We need an arm that holds a welding hose clear above a rail carriage. It is bolted to a steel tab on top of the carriage by one M6 screw, about which it can be set to an angle.

Measure from that screw, on the tab's top face. The tab is 3 mm thick and 32 mm wide. The hose crosses the arm 119.5 mm out, under a clamp saddle 32 mm wide. Two M5 studs with wing nuts hold the saddle from above, at 93 and 146 mm.

The hose hangs there with up to 50 N, or drags with as much along the arm. Hot spatter lands on it. 300 a year.

A flat strip is enough, since tab and saddle lie in the same plane and nothing calls for a bend.

It is 30 mm wide and 4 mm thick, laser cut from S355 and zinc plated. The hose's 50 N at 119.5 mm makes 6 N m at the screw. There the 6.6 mm hole leaves 23.4 mm of width, so the stress is 6,000 / 62.4 = 96 MPa, well under the steel's 355 MPa. At the clamp the strip itself bends 0.8 mm.

The strip runs 17 mm past the screw, for seating on the tab, and 12 mm past the outer stud.

The studs are pressed into 5 mm holes, so that the wing nuts can be worked with one hand. A laser's edge is too rough for a press fit, so these two holes are reamed.

The model, in CadQuery:

```python
"""Hose bracket."""

import cadquery as cq

CLEARANCE = {3: 3.4, 4: 4.5, 5: 5.5, 6: 6.6, 8: 8.5}
HOSE_WIDTH, HOSE_T, HOSE_YS, HOSE_STUDS = 30, 4, (17, -158), (-93, -146)  # good for 60 N of hose at the saddle; it is no handle

result = (
    cq.Workplane("XY")
    .center(0, sum(HOSE_YS) / 2)
    .rect(HOSE_WIDTH, HOSE_YS[0] - HOSE_YS[1])
    .extrude(HOSE_T)
    .edges("|Z")
    .fillet(2)
    .faces(">Z")
    .workplane(origin=(0, 0, 0))
    .hole(CLEARANCE[6])
    .faces(">Z")
    .workplane(origin=(0, 0, 0))
    .pushPoints([(0, y) for y in HOSE_STUDS])
    .hole(5)
)
```
